- Keeps a row of four lead-acid batteries in their tray while a platform drives, brakes or hangs from a crane.
- Datum: the middle of the row, on top of the batteries. The row is 694 mm long, and each battery is 310 mm across it.
- Two upright M10 rods stand 372 mm from the middle, one beyond each end of the row.
- Filler caps, 34 mm in diameter, are 55 mm to each side of the row's centre line. Live poles are 120 mm to each side. Neither may be touched.
- Each battery weighs 78 kg. The tray's rim already holds them across the row.
- Acid mist; a fitter removes it at every battery change.
- 60 a year.

The filler caps leave a free lane of 76 mm along the middle of the row. A flat bar 50 mm wide, or 54 mm with its insulating sleeve, fits it with 11 mm to spare on each side, and keeps 80 mm from the poles' edges.

One bar over all four batteries needs only the two rods. It is 784 mm long, with 11 mm holes 744 mm apart, and lies on the cases with only the sleeve between. Only the 25 mm from battery to rod, at each end, is loaded without support. With 1 kN on a rod, the 8 mm thickness bends there at about 47 MPa. The nuts should be snug, not tight, since more force would only load the plastic cases.

I cut it from S235 plate by laser, with 8 mm corner radii so that it doesn't scratch cables or hands. Powder coat resists the acid mist, and it goes on after cutting so that the hole edges are covered too.

The coat is not enough against the live poles, though. They are 240 mm apart on each battery, so the bar can fall across two of them as the fitter lifts it out, and with the coat alone it would short the battery wherever that is chipped. So an insulating shrink sleeve, 2 mm thick and 700 mm long, goes on over the coat, centred between the holes. The nuts sit on the ends that it leaves bare. These are 42 mm long, too short to bridge two poles. They are also 700 mm apart, so they can't touch one pole each: the farthest two in the row measure about 600 mm over their outer edges. The model below is the steel bar for the laser; the sleeve, like the coat, isn't drawn.

The model, in FreeCAD:

```python
"""Battery clamp: the steel bar. A shrink sleeve, 2 thick and 700 long, goes on over its powder coat, centred between the holes."""

import FreeCAD as App
import Part
from FreeCAD import Vector

CLEAR = {3: 3.2, 4: 4.5, 5: 5.5, 6: 6.6, 8: 9, 10: 11, 12: 13.5, 16: 17.5, 20: 22}
TRAY = (326, 784, 70)
TIE_Y = 372
CLAMP = (50, 8)

bar = Part.makeBox(CLAMP[0], TRAY[1], CLAMP[1], Vector(-CLAMP[0] / 2, -TRAY[1] / 2, 0))
corners = [e for e in bar.Edges if abs(e.tangentAt(e.FirstParameter).z) > 0.99]
bar = bar.makeFillet(8, corners)

holes = [Part.makeCylinder(CLEAR[10] / 2, CLAMP[1] + 2, Vector(0, s * TIE_Y, -1)) for s in (-1, 1)]

result = bar.cut(holes)
Part.show(result)
```
